- Anchors the lower front end of one handle rail on a tiller's side rail.
- Datum: the side rail's top face at its front end. The side rail is 50 mm wide steel tube, and a plug stands 3 mm out of its end.
- Handle rail: 42 mm round tube, rising to the rear at 31.5 degrees. An M8 bolt crosses it 25 mm behind and 57 mm above the datum, through a 42 mm long sleeve welded into the tube; the tube runs 22 mm past the bolt.
- A bumper plate goes in front, its back face 15 mm ahead of the datum, on two M6 bolts 22 mm apart and 50 mm up.
- Load: 300 N along the handle rail when people tug the machine.
- Rain and mud. 40 a year.

A U of 3 mm steel sheet, open to the rear, takes the handle rail between its legs and gives the bumper a flat front. The legs are 42.2 mm apart, so the 42 mm tube slips in and the M8 bolt can draw them tight. Over both legs the bracket measures 48.2 mm, so both stand on the 50 mm side rail, with the outer welds along its rounded edges.

The strip is 72 mm wide, so 15 mm of metal stands above the bolt's axis. The legs are 66 mm deep, with 26 mm behind it. At 300 N the bolt presses on the two 9 mm holes with only about 6 MPa.

Flat bar isn't stocked 72 mm wide, so the strip is cut from sheet, then drilled and bent. The legs are deeper than the gap between them, and at the second bend the first leg would strike a straight punch. So the U is bent over a block as wide as the gap, or with a deep gooseneck punch.

CAD program (CadQuery, mm):

```python
"""Foot bracket.

The origin is the middle of its front face, 15 mm ahead of the brief's datum and 36 mm above it; y runs up, and z to the rear.
"""

import cadquery as cq

SIDES = (-1, 1)

TYRE_D = 450
AXLE_Z = TYRE_D / 2
RAIL_FRONT = 285
AXLE_BEAM_W = 40
UNDER_RAIL_W = 30
SIDE_RAIL_W = 40
FLOOR = AXLE_Z + AXLE_BEAM_W / 2
DECK = FLOOR + UNDER_RAIL_W + SIDE_RAIL_W
HANDLE_FOOT = (245, 372)
FOOT_GAP, FOOT_HEIGHT, FOOT_DEPTH, FOOT_T = 42.2, 72, 66, 3
FOOT_RADIUS = 3.5  # inside the bends
RAIL_CAP_PITCH = 22
RAIL_CAP_BOLT_Z = 50
HANDLE_BOLT_D = 9
RAIL_CAP_BOLT_D = 6.6

gap = (
    cq.Workplane("XY", origin=(0, 0, FOOT_T))
    .box(FOOT_GAP, FOOT_HEIGHT, FOOT_DEPTH - FOOT_T, centered=(True, True, False))
    .faces("<Z").edges("|Y").fillet(FOOT_RADIUS)
)

handle_bolt = (
    cq.Workplane("YZ")
    .center(HANDLE_FOOT[1] - DECK - FOOT_HEIGHT / 2, RAIL_FRONT - HANDLE_FOOT[0])
    .circle(HANDLE_BOLT_D / 2)
    .extrude(30, both=True)
)

rail_cap_bolts = (
    cq.Workplane("XY", origin=(0, 0, -1))
    .pushPoints([(s * RAIL_CAP_PITCH / 2, RAIL_CAP_BOLT_Z - FOOT_HEIGHT / 2) for s in SIDES])
    .circle(RAIL_CAP_BOLT_D / 2)
    .extrude(FOOT_T + 4)
)

result = (
    cq.Workplane("XY")
    .box(FOOT_GAP + 2 * FOOT_T, FOOT_HEIGHT, FOOT_DEPTH, centered=(True, True, False))
    .faces("<Z").edges("|Y").fillet(FOOT_RADIUS + FOOT_T)
    .cut(gap)
    .cut(handle_bolt)
    .cut(rail_cap_bolts)
)
```
